A covered lead enters the top of an outdoor 12 kV porcelain fuse through a crimped terminal. This boot covers the live joint and keeps water out. Heights are from the flat porcelain face it stands on, which is 52 mm across.

- A porcelain boss, 34 mm across at its foot, rises to 6 mm. On it stand the terminal's hexagon, 24 mm across flats, up to 12 mm, and its 12 mm crimp barrel up to 31 mm.
- The lead is 12 mm over its covering and leaves straight up. It is crimped first, so the boot comes on over the lead's free end.
- Creepage from lead to earthed band must be 240 mm. The porcelain beyond the boot gives 223 mm.
- The boot may rise 100 mm at most.
- It stands in sun and rain for the fuse's life.
- 20,000 are needed a year.

The boot has to stretch over a lead and then stay weathertight, so it is EPDM rubber, compression moulded on a core pin.

Its upper bore is 11.4 mm, 0.6 mm less than the lead, and grips the last 18 mm. Below that the inside only widens towards the foot, so the pin draws straight out. It is 12.4 mm round the crimp barrel and 29 mm round the hexagon, whose corners measure 27.7 mm. A recess clears the porcelain boss by about 1.5 mm. Sealant fills these gaps, so no water can collect at the joint.

The foot is 51 mm across. It leaves a ring 7 mm wide on the porcelain for the bond and stays within the 52 mm face.

At 51 mm tall, the boot reaches 20 mm past the crimp barrel. Its sloping side adds √(17² + 51²) = 54 mm of creepage, which brings the total to 277 mm.

The part in CadQuery (millimetres):

```python
"""Top cone. z = 0 is the terminal's lower face, 12 mm below the porcelain face the cone stands on; CROWN_Z (that porcelain face) and BOSS_Z count from the fuse's lower rim."""

import cadquery as cq

GLUE = 0.2  # gap round the crimp barrel, filled with sealant
CROWN_Z = 419
BOSS_D, BOSS_Z = 34, 425  # under the top cone
TOP_CONE_D, TOP_TIP_D, TOP_CONE_H = 51, 17, 51
CONE_BORE, CONE_POCKET_D = 11.4, 29  # the cone is stretched over the lead, and clears the hexagon
SHANK_L = 18
HEX_L = 6
TERMINAL_L = 43
CRIMP_D = 12
TOP_FACE_Z = BOSS_Z - SHANK_L


def turned(*corners):
    """A solid about z from its (radius, height) corners; a third number rounds that corner."""
    points = [corner[:2] for corner in corners]
    half = cq.Sketch().polygon(points + points[:1])
    for r, z, radius in (corner for corner in corners if len(corner) == 3):
        half = half.reset().vertices(cq.selectors.NearestToPointSelector((r, z, 0))).fillet(radius)
    return cq.Workplane("XZ").placeSketch(half.reset()).revolve(360, (0, 0, 0), (0, 1, 0))


def cone(foot, seat, seat_d, tip, tip_d):
    """A rubber boot that slides down the lead over the crimped terminal; z = 0 is the terminal's face, and it is seat_d across at seat."""
    foot_r = seat_d / 2 + (seat_d - tip_d) / 2 * (seat - foot) / (tip - seat)
    pocket, barrel = SHANK_L + HEX_L + 1, CRIMP_D / 2 + GLUE
    return turned((CONE_POCKET_D / 2, foot), (foot_r, foot), (tip_d / 2, tip, 1), (CONE_BORE / 2, tip), (CONE_BORE / 2, TERMINAL_L + 2),
                  (barrel, TERMINAL_L), (barrel, pocket + 3, 2), (CONE_POCKET_D / 2, pocket, 1))


seat, r = CROWN_Z - TOP_FACE_Z, BOSS_D / 2
result = cone(seat, seat, TOP_CONE_D, seat + TOP_CONE_H, TOP_TIP_D).cut(
    turned((0, seat), (r + 1.5, seat), (r + 0.5, SHANK_L + 1, 2), (0, SHANK_L + 1))
)
```
